Where a robot's vertical shaft leaves the roof of its arm, one ring must do two jobs: bear the urethane buffer that ends the downward stroke, and close the window in the cover. It sits on the flange of a ball spline nut and turns with it at up to 370 rpm. The flange passes four M4 screws on a 51 mm circle to the hub below. A 25 mm shaft slides through the middle. The buffer, 46 mm outside and 28 mm inside, is glued on top, 7 mm above the flange, and takes hits of about 12 J. The window's fixed wall is 62.4 mm across at this height, and a 1 mm wire must not get in. 400 robots a year.

A ring 7 mm thick fills the height between flange and buffer. It is turned from 6061-T6 bar, which keeps the spinning mass low, and anodised black.

The outside is 61.3 mm. That leaves about 0.6 mm to the window's wall: too little for a 1 mm wire, yet enough for a moulded cover that never sits quite true. A 26 mm bore gives the shaft 0.5 mm all round.

The screws clash with the buffer: on their 51 mm circle the heads reach under its edge. So the four counterbores are 4.2 mm deep and sink the 4 mm heads completely, so that nothing stands up under the buffer. Under each head 2.8 mm of aluminium remain, and the same screws clamp the spline nut's flange to the hub. The top edge has a 0.5 mm chamfer.

The model, in build123d:

```python
"""Stop collar, about the shaft's axis. The top of the nut's flange, on which it sits, is z = 245; the buffer's seat is z = 252."""

import math
from typing import NamedTuple
from build123d import *

PITCH = {3: 0.5, 4: 0.7, 5: 0.8, 6: 1, 8: 1.25, 10: 1.5, 12: 1.75}  # ISO 261 coarse threads
CLEAR = {3: 3.4, 4: 4.5, 5: 5.5, 6: 6.6, 8: 9}  # ISO 273 clearance holes
WAYS = {"+X": (1, 0, 0), "-X": (-1, 0, 0), "+Y": (0, 1, 0), "-Y": (0, -1, 0), "+Z": (0, 0, 1), "-Z": (0, 0, -1)}
CENTRE = ((0, 0),)
CUT = Mode.SUBTRACT
LEAD_IN = 0.5


def polar(r, angle, about=(0, 0)):
    return about[0] + r * math.cos(math.radians(angle)), about[1] + r * math.sin(math.radians(angle))


def circle_of(count, d, start=0, about=(0, 0)):
    return [polar(d / 2, start + 360 * k / count, about) for k in range(count)]


class Holes(NamedTuple):
    """Like holes, entered from the side `way` at `level`; points are in the other two coordinates."""
    kind: str  # drill, flat (a counterbore), ream, tap, tap through, or seat (bored, with a lead-in)
    d: float
    way: str
    level: float
    depth: float
    points: tuple = CENTRE

    def places(self, above=0):
        k, out = "XYZ".index(self.way[1]), Vector(WAYS[self.way])
        return [Plane(Vector(*p[:k], self.level, *p[k:]) + out * above, x_dir=(k > 0, k == 0, 0), z_dir=out).location for p in self.points]


STROKE = 200
SHAFT_WINDOW = 62
SHAFT_D = 25
SHAFT_TOP = 504
SHAFT_CAP_LENGTH = 42
DAMPER = (46, 28, 9)
OVERRUN = 1
UPPER_NUT_Z = (185, 245)
UPPER_NUT_CIRCLE = 51
UPPER_NUT_FLANGE = (62, 7)
LOWER_STOP = SHAFT_TOP - SHAFT_CAP_LENGTH - STROKE - OVERRUN - DAMPER[2]


def outline(*corners):
    """A polygon; a corner (u, v, r) is rounded."""
    with BuildSketch() as shape:
        add(Face(Wire.make_polygon([c[:2] for c in corners])))
        for u, v, r in (c for c in corners if len(c) > 2):
            fillet(shape.vertices().sort_by_distance((u, v, 0))[0], r)
    return shape.sketch


def turned(*profile, mode=Mode.ADD):
    revolve(Plane.XZ * outline(*profile), Axis.Z, mode=mode)


def drill(*patterns):
    for h in patterns:
        r = h.d / 2
        profile = [(r + LEAD_IN, 0), (r, -LEAD_IN), (r, -h.depth)] if h.kind == "seat" else [(r, 0), (r, -h.depth)]
        if h.kind in ("tap", "ream"):  # the drill goes on under a blind thread or reamed seat
            core, extra = (r - PITCH[h.d] / 2, 3 * PITCH[h.d]) if h.kind == "tap" else (r - 0.1, 1)
            profile += [(core, -h.depth), (core, -h.depth - extra)]
        cutter = Solid.revolve(Plane.XZ * outline((0, 0), *profile, (0, profile[-1][1])).face(), 360, Axis.Z)
        add([place * cutter for place in h.places()], mode=CUT)


def clearance(taps, way, level, depth):
    return Holes("drill", CLEAR[taps.d], way, level, depth, taps.points)


def ring(outside, inside, *holes):
    with BuildPart() as piece:
        turned(*outside, *inside[::-1])
        drill(*holes)
    return piece.part


SPLINE_TOP = UPPER_NUT_Z[1] - UPPER_NUT_FLANGE[1]
SHAFT_ROOM = SHAFT_D / 2 + 0.5
HUB_TAPS = Holes("tap", 4, "+Z", SPLINE_TOP, 12, circle_of(4, UPPER_NUT_CIRCLE))
COLLAR_R, COLLAR_T = (SHAFT_WINDOW - 0.7) / 2, LOWER_STOP - UPPER_NUT_Z[1]  # it runs in the cover's drafted window with a gap of 0.6
COLLAR_SPOTS = Holes("flat", 7.5, "+Z", LOWER_STOP, 4.2, HUB_TAPS.points)
STOP_COLLAR = ([(COLLAR_R, UPPER_NUT_Z[1]), (COLLAR_R, LOWER_STOP - LEAD_IN), (COLLAR_R - LEAD_IN, LOWER_STOP)], [(SHAFT_ROOM, UPPER_NUT_Z[1]), (SHAFT_ROOM, LOWER_STOP)],
               COLLAR_SPOTS, clearance(HUB_TAPS, "+Z", LOWER_STOP, COLLAR_T))

result = ring(*STOP_COLLAR)
```
